Design the sloping top of a sprayer's nose. Measure from the middle of its upper edge, where it meets the deck: first down the slope, then sideways.

The hull's side walls are 490 mm apart outside. The front plate's top edge starts at (216, ±245) and runs to a blunt tip at (240, ±12). The cover closes this area and stays on for good.

Fitters must reach the electronics below, left and right. Two bolted hatches with gaskets close those ways in. Each hatch has corners at (14, 67), (196, 84), (158, 176) and (14, 188), and M4 screws at (22, 76), (104, 84), (185, 91), (153, 168), (90, 174) and (22, 179), mirrored for the other side. A status lamp with an M12 thread sits at (69, 0).

Rain and chemical run over it; a leaning hand is the only load. 200 a year.

Everything lies in one plane, so this is a flat blank with no folds: laser-cut DC01, 2 mm thick, welded to the hull's walls and painted with it. The sheet is stiff enough for a leaning hand and takes clinch nuts.

The outline follows the walls and the front plate. The tip's corners are rounded to 20 mm.

Each access opening is about 136 mm long and keeps inside its hatch's outline. That leaves a rim, 18 mm wide at the upper edge, for the gasket and the screws. Nobody can hold a nut behind a closed nose, so each rim has six 5.4 mm holes for M4 clinch nuts. They are drilled, since the nuts need a truer hole than the laser leaves. The lamp gets a 12.2 mm hole.

The part in build123d (millimetres):

```python
"""Nose cover. The origin is the middle of the upper edge, on the sheet's underside; x points up the slope, so distances down it are negative."""

from math import hypot, radians, sin, tan
from build123d import *

HULL_Y = 245
WALL = 2
TOP_Z = 478
DECK_FRONT = -400
NOSE_CORNER = (-608, 418)
NOSE_TIP_X = -631
NOSE_TIP_Y = 12
HATCH_SCREWS = [(-22, 76), (-104, 84), (-185, 91), (-153, 168), (-90, 174), (-22, 179)]
HATCH_OPENING = [(-32, 86), (-168, 99), (-145, 159), (-32, 170)]
STATUS_LAMP = (-69, 0)
CLINCH_HOLE = {3: 4.2, 4: 5.4}


def face(corners):
    """A flat face through (point, corner radius) pairs."""
    runs, edges = [], []
    for k, (b, radius) in enumerate(corners):
        back, ahead = (corners[k - 1][0] - b).normalized(), (corners[(k + 1) % len(corners)][0] - b).normalized()
        half = radians(back.get_angle(ahead)) / 2
        runs.append((b + back * radius / tan(half), b + (back + ahead).normalized() * radius * (1 / sin(half) - 1), b + ahead * radius / tan(half)) if radius else (b, b, b))
    for (start, middle, end), following in zip(runs, runs[1:] + runs[:1]):
        if (end - start).length > 1e-6:
            edges.append(Edge.make_three_point_arc(start, middle, end))
        edges.append(Edge.make_line(end, following[0]))
    return Face(Wire(edges))


def outline(points, radius=0):
    """A face in XY through (x, y) or (x, y, corner radius)."""
    return face([(Vector(p[0], p[1]), p[2] if len(p) > 2 else radius) for p in points])


def holes(plane, points, d, depth=20):
    """Drills from `plane`, `depth` to both sides of it."""
    with Locations(*[plane.location * Pos(*p) for p in points]):
        Cylinder(d / 2, 2 * depth, mode=Mode.SUBTRACT)


def both(points):
    return [(x, side * y) for side in (-1, 1) for x, y in points]


def distance(a, b):
    return hypot(b[0] - a[0], b[1] - a[1])


NOSE_SLOPE = (TOP_Z - NOSE_CORNER[1]) / (DECK_FRONT - NOSE_CORNER[0])
NOSE_TIP = (NOSE_TIP_X, TOP_Z + (NOSE_TIP_X - DECK_FRONT) * NOSE_SLOPE)

corner, tip = (-distance((DECK_FRONT, TOP_Z), p) - 1 for p in (NOSE_CORNER, NOSE_TIP))
with BuildPart() as cover:
    with BuildSketch():
        add(outline([(0, -HULL_Y), (0, HULL_Y), (corner, HULL_Y, 1), (tip, NOSE_TIP_Y, 20), (tip, -NOSE_TIP_Y, 20), (corner, -HULL_Y, 1)]))
        for s in (-1, 1):
            add(outline([(x, s * y) for x, y in HATCH_OPENING], 4), mode=Mode.SUBTRACT)
    extrude(amount=WALL)
    holes(Plane.XY, both(HATCH_SCREWS), CLINCH_HOLE[4])
    holes(Plane.XY, [STATUS_LAMP], 12.2)

result = cover.part
```
